Each propeller of a toy quadcopter turns on one of these; we use 400,000 a year. All heights are from its lower end, in mm.

- Gear: acetal, 1.94 bore, pressed on from 0 to 2.8.
- Bushes: oiled bronze, 2.00 bore, at 3.0 to 5.0 and 14.8 to 16.8. The shaft is pushed up through them with the gear already on.
- Propeller: 2.0 bore from 17.0 to a floor at 27.5. Over its last 5.1 the bore has a flat, 0.72 from the axis. A 1.2 screw crosses the bore at 24.5, square to that flat, and is driven from the flat's side.

It runs at 5,000 rpm with 3.6 mN m and 0.32 N of lift. A blocked propeller gives 11 mN m. Blade tips 65 out should wander no more than 0.3 from play in the bushes. It gets wet and is not re-oiled.

Water and unsealed bushes call for stainless steel, and at 400,000 a year the blank is cut and pointed on a header. The running length is then ground to 1.96 mm. That leaves 0.04 of play over the 13.8 mm between the bushes' outer faces, so a tip wanders 0.04 / 13.8 x 65 = 0.2 mm.

The shaft is 27.5 mm long and ends on the propeller's floor, which sets the height. A knurl at the lower end bites into the gear. It must stay there, since the rest has to slide through the bushes.

A flat, 0.3 deep and 5.5 long, turns the propeller so that the cross holes line up. The hole is 1.25 mm, countersunk to 1.5 to guide the screw in. It leaves two segments of 0.37 mm² about 1.5 mm apart; even if all 11 mN m crossed there, they would see about 20 MPa. Both ends are chamfered 0.2 for assembly.

The model, in OpenSCAD:

```openscad
// Rotor shaft.

$fn = 96;
eps = 0.01;

GEAR_Z = 35.4;
GEAR_HUB_L = 2.8;
BUSH_BORE = 2;
BUSH_L = 2;
BUSH_SPAN = 11.8;
END_PLAY = 0.2;  // at each end
BUSH_Z = GEAR_Z + GEAR_HUB_L + END_PLAY;
SHAFT_D = BUSH_BORE - 0.04;
SHAFT_L = 27.5;
SHAFT_CHAMFER = 0.2;
FLAT_DEPTH = 0.3;
FLAT_L = 5.5;
SHAFT_SINK_D = 1.5;
PROP_Z = BUSH_Z + BUSH_SPAN + BUSH_L + END_PLAY;
PROP_SCREW_Z = 7.5;
PROP_CLEAR_D = 1.25;
SHAFT_HOLE_Z = PROP_Z + PROP_SCREW_Z - GEAR_Z;

// What is ground off a shaft that ends at that height; it faces -y.
module shaft_flat(top) {
    translate([-SHAFT_D, FLAT_DEPTH - 3 * SHAFT_D / 2, top - FLAT_L])
        cube([2 * SHAFT_D, SHAFT_D, FLAT_L + eps]);
}

// Screw hole along +y, with a 90 degree countersink that opens at y = 0.
module screw_hole() {
    rotate([-90, 0, 0]) {
        translate([0, 0, -eps])
            cylinder(d = PROP_CLEAR_D, h = SHAFT_D + eps);
        translate([0, 0, -eps])
            cylinder(r1 = SHAFT_SINK_D / 2 + eps, r2 = 0, h = SHAFT_SINK_D / 2 + eps);
    }
}

module shaft() {
    difference() {
        // knurled over the length of the gear's hub; the ridges are left out
        rotate_extrude()
            polygon([
                [0, 0],
                [SHAFT_D / 2 - SHAFT_CHAMFER, 0],
                [SHAFT_D / 2, SHAFT_CHAMFER],
                [SHAFT_D / 2, SHAFT_L - SHAFT_CHAMFER],
                [SHAFT_D / 2 - SHAFT_CHAMFER, SHAFT_L],
                [0, SHAFT_L]
            ]);
        shaft_flat(SHAFT_L);
        translate([0, FLAT_DEPTH - SHAFT_D / 2, SHAFT_HOLE_Z])
            screw_hole();
    }
}

shaft();
```
